This is the upper surface of a drone's right wing panel, 1,280 mm long. Measure outboard from the root and aft from the root's leading edge. The ribs give a four-digit section: 330 mm chord, 54 thick and 12 camber at the root; 275, 47 and 10 at the tip, whose leading edge lies at 12. The skin is carried by the ribs, at most 154 mm apart, and meets the lower skin at both edges; the trailing edge is 2.2 mm thick in all. An aileron begins 760 mm out, with its hinge 226 mm aft. Two M5 bolts with 8.5 mm heads go in from above, 521 mm out, at 61 and 235 mm aft. A 3 g pull-up loads the wing with about 640 Pa. It flies from −10 to 40 °C in full sun, and all ribs but the root's can slide on their spar. The yearly need is 100.

At 100 a year a large, gently curved skin suits thermoforming: one simple tool, and minutes for each piece. A laminate would be stiffer but takes hours to lay up. I use 1 mm ABS. It grows in the sun, which the sliding ribs allow.

As the skin covers only the upper side, it has no undercut and lifts straight off its tool. The trailing edge sets the thickness: two skins of 1 mm and 0.2 mm of glue make the 2.2 mm. At the leading edge I hold it back by 0.09 mm, half the butt joint's glue line.

Trimming does the rest. The aileron's cut-out starts 758 mm out, 2 mm before the aileron, and runs 8 mm ahead of its hinge. Two holes of 10.5 mm let the bolt heads through to their seats, so the bolts never clamp the plastic.

The weak point is the 154 mm bay, where so thin a skin may ripple under 640 Pa. That is to be tested.

The model, in CadQuery:

```python
"""Right upper skin.

X is 0 at the drone's middle: the root lies at X = -120, and outboard is -X. Y runs aft from the root's leading edge, Z up.
"""

import math
import cadquery as cq

GLUE = 0.2  # bond line of the shells
BUTT = 0.18  # bond line where two shells meet edge to edge
# x, lead, trail, thick, camber, edge
ROOT, TIP = (120, 0, 330, 54, 12, 1.1), (1400, 12, 287, 47, 10, 1.1)
SKIN = 1
AILERON_X = 880
AILERON_HINGE = (226, 6.8)
AILERON_CUT = AILERON_HINGE[0] - 8
BOOM_X = 641
BOLTS_Y = (61, 235)
END_PLAY = 2


def foil_point(row, u, inset=0):
    """The upper point of a NACA four-digit section at the fraction u of its chord."""
    x, lead, trail, thick, camber, edge = row

    def at(v):
        half = 5 * thick * (0.2969 * math.sqrt(v) - 0.126 * v - 0.3516 * v ** 2 + 0.2843 * v ** 3 - 0.1036 * v ** 4) + edge * v
        line = camber * ((0.8 * v - v * v) / 0.16 if v < 0.4 else (0.2 + 0.8 * v - v * v) / 0.36)
        return cq.Vector(x, lead + v * (trail - lead), line + half)

    if u == 0:
        return at(0) + cq.Vector(0, inset, 0)
    run = (at(u) - at(u - 1e-6)).normalized()
    return at(u) + cq.Vector(0, run.z, -run.y) * inset


def wing_row(x):
    return [p + (q - p) * (x - ROOT[0]) / (TIP[0] - ROOT[0]) for p, q in zip(ROOT, TIP)]


def skin_points(row, inset):
    points = [foil_point(row, 1 - math.cos(math.pi * k / 40), inset) for k in range(21)]
    points[0] += cq.Vector(0, 0, BUTT / 2)
    return points


SKIN_SPAN = (ROOT[0] + GLUE, TIP[0])
BOLT_HOLE = 10.5


def skin_outline(x):
    row = wing_row(x)
    parameters = [float(k) for k in range(21)]
    outer = cq.Edge.makeSpline(skin_points(row, 0), parameters=parameters)
    inner = cq.Edge.makeSpline(skin_points(row, SKIN)[::-1], parameters=parameters)
    return cq.Wire.assembleEdges([
        outer,
        cq.Edge.makeLine(outer.endPoint(), inner.startPoint()),
        inner,
        cq.Edge.makeLine(inner.endPoint(), outer.startPoint()),
    ])


def make_left_upper_skin():
    skin = cq.Solid.makeLoft([skin_outline(x) for x in SKIN_SPAN], True)
    aileron = (
        cq.Workplane("XY", origin=(AILERON_X - END_PLAY + 400, AILERON_CUT + 100, -50))
        .rect(800, 200)
        .extrude(100)
        .edges("|Z")
        .fillet(2)
    )
    bolts = (
        cq.Workplane("XY", origin=(0, 0, -50))
        .pushPoints([(BOOM_X, y) for y in BOLTS_Y])
        .circle(BOLT_HOLE / 2)
        .extrude(100)
    )
    return cq.Workplane(obj=skin).cut(aileron).cut(bolts)


result = make_left_upper_skin().mirror("YZ")
```
